I need a nose piece for each side of a UAV's centre wing, 200 a year. It gives the wing its front shape, takes knocks in handling and joins the upper and lower skins, so that they form a closed box.

The section's chord is 446 mm. Its nose has a radius of about 12 mm above and 7 mm below. Both skins are 0.8 mm plywood, glued with a 0.1 mm bond line, and must finish flush with the nose. They start 5.4 mm behind the foremost point. The ribs' front ends stand 11.4 mm behind that point.

Along the span, the piece begins at a notch 120 mm from the aircraft's centre and ends at 523.6 mm, just short of the next wing. The section doesn't change over that length. It is painted with the wing.

Plywood can't make this nose itself: bent to a 7 mm radius, a 0.8 mm sheet would stretch about 6% at its outer face and crack. A solid strip forms the curve, and the skins stop behind it.

I use spruce, which is light, glues well to plywood and can be sanded after a knock. The strip is 403.6 mm long. Behind the visible nose, a rebate 6 mm long on each face takes skin and glue, and each skin has a 6 mm lap to carry shear round the front. Skin and glue need a depth of 0.9 mm, and both rebates have it, measured square to the surface, so the surface runs on flush. I set their floors off from the nose curve itself: shifting only the curve's poles by 0.9 mm would leave the rebates about 0.8 mm deep, and the skins would stand about 0.1 mm proud of the nose.

The back is flat and about 25 mm high, and the ribs butt against it. The ribs' front ends stand about 0.1 mm above the rebates' floors, top and bottom; I ask their designer to take that off, so that the skins don't step up behind the strip. Because the section is constant, the strip is sawn to length from one rebated moulding, and the same piece fits both sides.

The part in FreeCAD (millimetres):

```python
"""Centre leading edge. Rebated for both skins, which lap onto it and so close the torsion box.
Built about the middle of its length: x runs aft from its flat back, so the foremost point is at x = -11.4, z = 0; y runs along the span, z up."""

import FreeCAD as App
import Part
from FreeCAD import Vector

GLUE = 0.1  # bond line
WING_TOP = ((0, .029), (0, .073), (.11, .135), (.3, .135))  # poles of the nose curves, in parts of the chord
WING_BOTTOM = ((0, .029), (0, .006), (.05, 0), (.17, 0))
CENTRE_SKIN = 0.8
NOSE_PART, NOSE_LAP = 0.012, 6  # the skins begin at this part of the chord, and lap so far onto a spruce leading edge
ROOT_CHORD = 446
JOINT_Y = 524
JOINT_GAP = 0.8
NOTCH_Y = 120

LENGTH = JOINT_Y - JOINT_GAP / 2 - NOTCH_Y


def nose_curve(side, y):
    """The nose of the top or bottom at y, measured from the back of the strip and level with the nose."""
    lap_x = NOSE_PART * ROOT_CHORD + NOSE_LAP
    nose = Part.BezierCurve()
    nose.setPoles([Vector(u * ROOT_CHORD - lap_x, y, (v - side[0][1]) * ROOT_CHORD) for u, v in side])
    return nose


def crossing(curve, x):
    """The parameter where a curve that runs aft reaches x."""
    low, high = curve.FirstParameter, curve.LastParameter
    for _ in range(50):
        mid = (low + high) / 2
        low, high = (mid, high) if curve.value(mid).x < x else (low, mid)
    return low


def sunk(nose, depth):
    """A line `depth` under a nose curve, measured square to it; shifted poles would leave it too shallow."""
    edge = nose.toShape()
    way = 1 if edge.tangentAt(0).z > 0 else -1
    points = []
    for k in range(51):
        tangent = edge.tangentAt(k / 50)
        points.append(edge.valueAt(k / 50) + Vector(tangent.z, 0, -tangent.x) * (way * depth))
    land = Part.BSplineCurve()
    land.interpolate(points)
    return land


def nose_half(side, y):
    """The nose, the shoulder and the land under the skin, above or below, and the point where the land ends."""
    nose = nose_curve(side, y)
    land = sunk(nose, CENTRE_SKIN + GLUE)
    nose_end = crossing(nose, -NOSE_LAP)
    shoulder = nose.value(nose_end)
    start, end = land.parameter(shoulder), crossing(land, 0)
    edges = [
        nose.toShape(0, nose_end),
        Part.LineSegment(shoulder, land.value(start)).toShape(),
        land.toShape(start, end),
    ]
    return edges, land.value(end)


def nose_section(y):
    top, top_back = nose_half(WING_TOP, y)
    bottom, bottom_back = nose_half(WING_BOTTOM, y)
    back = Part.LineSegment(top_back, bottom_back).toShape()
    return Part.Wire([*top, back, *reversed(bottom)])


strip = Part.makeLoft([nose_section(y) for y in (-LENGTH / 2, LENGTH / 2)], True, True)

result = strip
Part.show(result)
```
